- Covers the top of a toy robot's head and carries its keypad and two antennae.
- Datum: floor under the robot's middle; x right, y forward, z up; mm.
- Front shell: screw faces at y 12, x ±33.3, z 83.6, for 2.6 screws from behind.
- Rear shell: slides on from behind, with ledges at x ±24, z 88.6 to 90.3, that end at y −24.3. The floor of its switch notch, 18.2 wide, rises to z 95.2. From x ±18.8 outward its rim has a rebate inside, 2 deep, behind a lip 1 thick.
- Seam in side view (y, z): (−32, 93), (0, 91), (20, 92), (22, 98.7), (31, 106), (38, 108).
- Keypad panel: D-shaped, 55 × 56, top at z 107.2. Panel and key board are screwed up from below at (±30.7, −7) and (±29, 18.5), joint at z 102.2, 2.2 screws.
- Antennae: at (±37.2, −4.6), z 107.3; 2.2 screw from below, 1.8 peg 3.7 behind it.
- 50 N on the keys; falls from 0.7 m.
- 150,000 a year.

The rear shell arrives last and from behind, so screws are needed only in front. There, two lugs 2 mm thick go against the front shell. Behind, two ribs end in toes that point backward; the rear shell's ledges slide over them and hold the cap down without a screw. A tongue 1.5 mm long keeps the rear seam in line.

ABS, moulded in a polished cavity, gives the visible crown, with 1.8 mm walls. The ears' faces are thicker, up to 3.3 mm, and take some three times as long to cool, (3.3 / 1.8)² = 3.4; there, and over the lugs, whose roots are 2.5 mm thick, the polished face is likely to show sinks. The ears are part of the cap, which saves two pieces and their joints. One slide toward the rear clears the lug holes and the hooks' throats.

The keypad opening flares outward above the panel. Four bosses carry the key board; a 50 N push on a corner key pulls mostly on the nearest screw. Each antenna stands in a shallow recess, with a screw hole and a second hole for the peg that stops it turning.

CAD program (CadQuery, mm):

```python
"""Head cap."""

import math
import cadquery as cq

WALL = 1.8
DRAFT = 0.7
X, Y, Z = cq.Vector(1, 0, 0), cq.Vector(0, 1, 0), cq.Vector(0, 0, 1)
SIDES = (-1, 1)
BIG_HOLE = 2.9
PILOT = 1.75
HOLE = 2.5
BOSS = 4.6
HEAD = [(72, 22, 24, 12, 2.6, 2.5), (73.6, 29, 33, 16, 2.7, 2.5), (75.6, 34, 39, 20.5, 2.8, 2.5), (78.5, 38.3, 42, 25.5, 3, 2.6), (82, 41, 43.2, 30, 3.2, 2.7), (86, 42.1, 43.6, 32, 3.3, 2.7), (90, 42.3, 43.6, 32.5, 3.4, 2.7),
        (95, 41.7, 43.3, 32, 3.3, 2.8), (100, 40.2, 42.5, 30.8, 3.2, 2.9), (104.5, 37.3, 41, 28.6, 3.1, 3.1), (107.7, 33.6, 38.8, 26, 2.9, 3.2), (109.6, 29, 35.3, 23, 2.8, 3.2), (110.4, 22, 29, 18, 2.7, 3.2)]
RIM = [(-70, 96, 0), (0, 91, 0), (20.3, 92, 2), (22.3, 98.7, 12), (31, 106.2, 14), (70, 115.6, 0)]
EAR_Y, EAR_Z, EAR_R, EAR_X, EAR_BACK_X, SEAM_W, SEAM_H = 2.5, 91.6, 16.3, 45.3, 42.7, 0.6, 0.3
ANTENNA_AT, ANTENNA_Z, ANTENNA_PEG = (37.2, -4.6), 107.3, -3.7
ANTENNA = [(0, -0.6, 3.3, 4.9), (4, -0.5, 3.1, 4.4), (8, -0.4, 2.7, 3.5), (10.8, -0.3, 2.1, 2.4), (12.2, -0.3, 1.3, 1.4), (12.7, -0.3, 0.4, 0.45)]
LUG_X, LUG_Y, LUG_Z, LUG_T = 33.3, 12, 83.6, 2
LAP = 1.5
LAP_T = 1
LAP_PLAY = 0.1
RIM_LAP_X = 19
RIM_LAP_Y = -14.5
CAP_HOOK_X, CAP_HOOK_Y, CAP_HOOK_Z, CAP_HOOK_GAP = 24, -24.1, 88.6, 2.6
WINDOW = [(0, -22.8), (13, -22.4), (22, -20), (26.3, -13), (27.7, 0), (26.1, 14), (19.7, 24.7), (10, 31.3), (0, 33.3)]
PANEL_Z = 107.2
PANEL_T = 1.5
TAB_TOP = 102.2
KEY_SCREWS = [(s * x, y) for s in SIDES for x, y in ((30.7, -7), (29, 18.5))]
NOTCH_HALF = 9.3
NOTCH_TOP = 95.4


def polar(start, length, angle):
    return start[0] + length * math.cos(math.radians(angle)), start[1] + length * math.sin(math.radians(angle))


def tan(angle):
    return math.tan(math.radians(angle))


def at_x(x):
    return cq.Plane.named("YZ", (x, 0, 0))


def at_y(y):
    return cq.Plane.named("XZ", (0, y, 0))


def at_z(z):
    return cq.Plane.named("XY", (0, 0, z))


def block(x0, x1, y0, y1, z0, z1):
    return cq.Workplane().box(x1 - x0, y1 - y0, z1 - z0, centered=False).translate((x0, y0, z0))


def post(start, way, d, length, draft=0.0):
    """A boss or a hole, d across at its start, that widens by the draft."""
    start = cq.Vector(*start)
    if draft:
        return cq.Workplane(obj=cq.Solid.makeCone(d / 2, d / 2 + length * tan(draft), length, start, way))
    return cq.Workplane(obj=cq.Solid.makeCylinder(d / 2, length, start, way))


def cored(start, way, d, length):
    """A hole on a tapered core pin, d across at half its depth."""
    return post(start, way, d + length * tan(1), length, -1)


def both(body):
    return body.mirror("YZ", union=True)


def rect(u0, u1, v0, v1, r=0):
    return [(u0, v0, r), (u1, v0, r), (u1, v1, r), (u0, v1, r)]


def outline(corners, grow=0.0):
    """A wire through corners (u, v, radius), listed anticlockwise, moved outward by grow."""
    edges, ends = [], []
    for before, here, after in zip(corners[-1:] + corners[:-1], corners, corners[1:] + corners[:1]):
        p = cq.Vector(*here[:2])
        a, b = (p - cq.Vector(*before[:2])).normalized(), (cq.Vector(*after[:2]) - p).normalized()
        turn = math.atan2(a.cross(b).z, a.dot(b))
        out = (a + b).cross(Z).normalized()
        p = p + out * (grow / math.cos(turn / 2))
        r = here[2] and max(here[2] + math.copysign(1, turn) * grow, 0.1)
        leg = r * abs(math.tan(turn / 2))
        ends.append((p - a * leg, p - out * math.copysign(r / math.cos(turn / 2) - r, turn), p + b * leg, r))
    for (start, middle, end, r), following in zip(ends, ends[1:] + ends[:1]):
        if r:
            edges.append(cq.Edge.makeThreePointArc(start, middle, end))
        edges.append(cq.Edge.makeLine(end, following[0]))
    return cq.Wire.assembleEdges(edges)


def smooth(half, grow=0.0):
    """A closed curve through half an outline and its mirror image, moved outward by grow."""
    points = [cq.Vector(*p) for p in half + [(-u, v) for u, v in half[-2:0:-1]]]
    curve, way = cq.Edge.makeSpline(points, periodic=True), math.copysign(1, half[-1][1] - half[0][1])
    moved = [curve.positionAt(k / 32) + curve.tangentAt(k / 32).cross(Z) * (way * grow) for k in (*range(3, 32), *range(3))]
    return cq.Wire.assembleEdges([cq.Edge.makeSpline(moved, periodic=True, parameters=list(range(33)))])


def prism(plane, start, end, shape, grow=0.0, draft=0.0, wire=outline):
    """The outline swept from plane(start) to plane(end), widening by the draft."""
    first = wire(shape, grow).moved(cq.Location(plane(start)))
    if not draft:
        return cq.Workplane(obj=cq.Solid.extrudeLinear(cq.Face.makeFromWires(first), plane(end).origin - plane(start).origin))
    last = wire(shape, grow + abs(end - start) * tan(draft)).moved(cq.Location(plane(end)))
    return cq.Workplane(obj=cq.Solid.makeLoft([first, last], True))


def head(d):
    low, high, (_, wide, front, rear, _, _) = HEAD[0][0], HEAD[-1][0], max(HEAD, key=lambda row: row[1])
    rings = []
    for z, half, ahead, behind, full_front, full_rear in HEAD:
        points = []
        for k in range(28):
            c, s = polar((0, 0), 1, 360 * k / 28 - 90)
            depth, n = (ahead * (1 - d / front), full_front) if s > 0 else (behind * (1 - d / rear), full_rear)
            reach = (abs(c) ** n + abs(s) ** n) ** (-1 / n)
            points.append(cq.Vector(half * (1 - d / wide) * c * reach * (1 - 0.018 * abs(s * reach)), depth * s * reach, z + d * (low + high - 2 * z) / (high - low)))
        rings.append(cq.Wire.assembleEdges([cq.Edge.makeSpline(points, periodic=True, parameters=list(range(29)))]))
    return cq.Workplane(obj=cq.Solid.makeLoft(rings))


def over_rim():
    return prism(at_x, -70, 70, RIM + [(70, 140, 0), (-70, 140, 0)])


def rim_lap(d, front, down, grow=0.0):
    """The head's outline at depth d on the rear rim, drawn down, for the cap's tongue and its backing."""
    (y0, z0, _), (y1, z1, _) = RIM[:2]
    corners = [cq.Vector(x, y, z1 + (z0 - z1) * (y - y1) / (y0 - y1) + 0.3) for x, y in ((RIM_LAP_X - grow, -40), (50, -40), (50, front), (RIM_LAP_X - grow, front))]
    rim = cq.Face.makeFromWires(cq.Wire.makePolygon(corners, close=True))
    section = head(d).val().intersect(rim).Faces()[0]
    return cq.Workplane(obj=cq.Solid.extrudeLinear(section, cq.Vector(0, 0, -(down + 0.3))))


def rim_backing():
    """The cap's wall thickens toward its tongue, with draft."""
    section = rim_lap(2 * LAP_T + LAP_PLAY, RIM_LAP_Y + 1, LAP + 1, 1).faces("<Z").val()
    inside = cq.Workplane(obj=cq.Solid.extrudeLinear(section, cq.Vector(-0.3, 0.3, 15)))
    return both(block(RIM_LAP_X, 50, -40, RIM_LAP_Y, 90.5, 102).cut(inside))


def ear(d):
    r, x = EAR_R - d, EAR_X - min(d * 1.9, d + 1.5)
    section = [(0, 28, 0), (r, 28, 0), (r, x - 1.2, 2), (0.55 * r, x - 0.3, 20), (2, x, 20), (0, x, 0)]
    face = cq.Face.makeFromWires(outline(section).moved(cq.Location(at_y(0))))
    disc = cq.Solid.revolve(face, 360, cq.Vector(0, 0, 0), Z)
    return cq.Workplane(obj=disc.moved(cq.Location(cq.Plane((0, EAR_Y, EAR_Z), xDir=-Z, normal=X))))


def antenna_foot(more, far, far_more):
    """A cone on the antenna's outline, from its seat to the height far."""
    (x, y), (_, dy, a, b) = ANTENNA_AT, ANTENNA[0]
    return (
        cq.Workplane("XY", origin=(x, y + dy, ANTENNA_Z))
        .ellipse(a + more, b + more)
        .workplane(offset=far - ANTENNA_Z)
        .ellipse(a + far_more, b + far_more)
        .loft(ruled=True)
    )


def cap_skin(d):
    return head(d).union(both(ear(d)))


def window(grow, low, high, draft=0.0):
    return prism(at_z, low, high, WINDOW, grow, draft, smooth)


def lug_holes():
    return both(post((LUG_X, LUG_Y + 1, LUG_Z), -Y, BIG_HOLE, LUG_T + 3))


def cap_zone():
    """What lies above the rim, and beside the shells, where the ears' lower halves hang."""
    return over_rim().union(both(prism(at_z, 97, 70, rect(EAR_BACK_X - 0.15, 60, -18, 19), draft=-DRAFT)))


def keypad_opening():
    wires = [smooth(WINDOW, grow).moved(cq.Location(at_z(z))) for z, grow in ((100, 0), (PANEL_Z + 0.4, 0), (112, 1.6))]
    return cq.Workplane(obj=cq.Solid.makeLoft(wires, True))


def cap_notch():
    return (
        cq.Workplane("XZ", origin=(0, -26, 0))
        .polyline([(-NOTCH_HALF - 2.5, 91.8), (NOTCH_HALF + 2.5, 91.8), (NOTCH_HALF, NOTCH_TOP), (-NOTCH_HALF, NOTCH_TOP)])
        .close()
        .extrude(10)
    )


def cap_hook():
    """A rib on the cap's rear wall, whose toe reaches under a ledge of the rear shell."""
    y, z, top = CAP_HOOK_Y, CAP_HOOK_Z, CAP_HOOK_Z + CAP_HOOK_GAP
    side = [(y - 2.3, z - 2.3, 0.5), (y + 3.5, z - 2.3, 1), (y + 3.8, 111, 0), (-35, 111, 0), (-35, top, 0), (y, top, 0), (y, z, 0), (y - 1.8, z, 0), (y - 2.3, z - 0.5, 0)]
    return (
        prism(at_x, CAP_HOOK_X - 2, CAP_HOOK_X + 2, side)
        .intersect(prism(at_z, z - 2.4, 112, rect(CAP_HOOK_X - 0.65, CAP_HOOK_X + 0.65, -40, 0), draft=0.55))
        .intersect(head(1.3))
    )


x, y = ANTENNA_AT

room = cap_skin(WALL).cut(rim_backing())
# Collar round the keypad and key board bosses
room = room.cut(window(1.5, PANEL_Z - PANEL_T, 112, 3))
for at in KEY_SCREWS:
    room = room.cut(post((*at, TAB_TOP), Z, BOSS - 0.2, 9, 2.5))

# Each antenna stands on a foot, in a shallow recess of the ear
cap = (
    cap_skin(0)
    .union(both(antenna_foot(0.3, 98, 1.5)))
    .cut(both(antenna_foot(0.7, 110, 1.2)))
    .intersect(cap_zone())
    .union(both(rim_lap(LAP_T + LAP_PLAY, RIM_LAP_Y, LAP)))
    .cut(room)
    .union(both(cap_hook()))
)

# Lugs that are screwed to the front shell
lug = [(LUG_X - 2.9, LUG_Z - 3.2, 2.8), (LUG_X + 2.9, LUG_Z - 3.2, 2.8), (LUG_X + 3.2, 92.5, 0), (LUG_X + 11, 94, 0), (LUG_X + 11, 110, 0), (LUG_X - 3.3, 110, 0)]
blade = prism(at_y, LUG_Y - 4, LUG_Y + 1, lug).intersect(
    prism(at_x, 25, 46, [(LUG_Y - LUG_T, 78, 0), (LUG_Y, 78, 0), (LUG_Y, LUG_Z + 3, 0), (LUG_Y + 0.3, 111, 0), (LUG_Y - LUG_T - 0.3, 111, 0), (LUG_Y - LUG_T, LUG_Z + 3, 0)])
)
lug_room = head(1.2).union(ear(1.2)).union(block(25, 45, 0, 20, 70, 92))
cap = cap.union(both(blade.intersect(lug_room))).cut(keypad_opening()).cut(cap_notch())

# A seam line crosses the top of each ear
cap = cap.cut(both(block(33.5, EAR_X, -SEAM_W / 2, SEAM_W / 2, 104, 112).cut(ear(SEAM_H))))

cap = cap.cut(lug_holes())
for at in KEY_SCREWS:
    cap = cap.cut(cored((*at, TAB_TOP - 1), Z, PILOT, 6))
cap = (
    cap.cut(both(post((x, y, ANTENNA_Z - WALL), -Z, 4.6, 8, 1)))
    .cut(both(post((x, y + ANTENNA_PEG, ANTENNA_Z + 1), -Z, 1.95, 2.5)))
    .cut(both(post((x, y, ANTENNA_Z + 1), -Z, HOLE, 4)))
)

result = cap
```
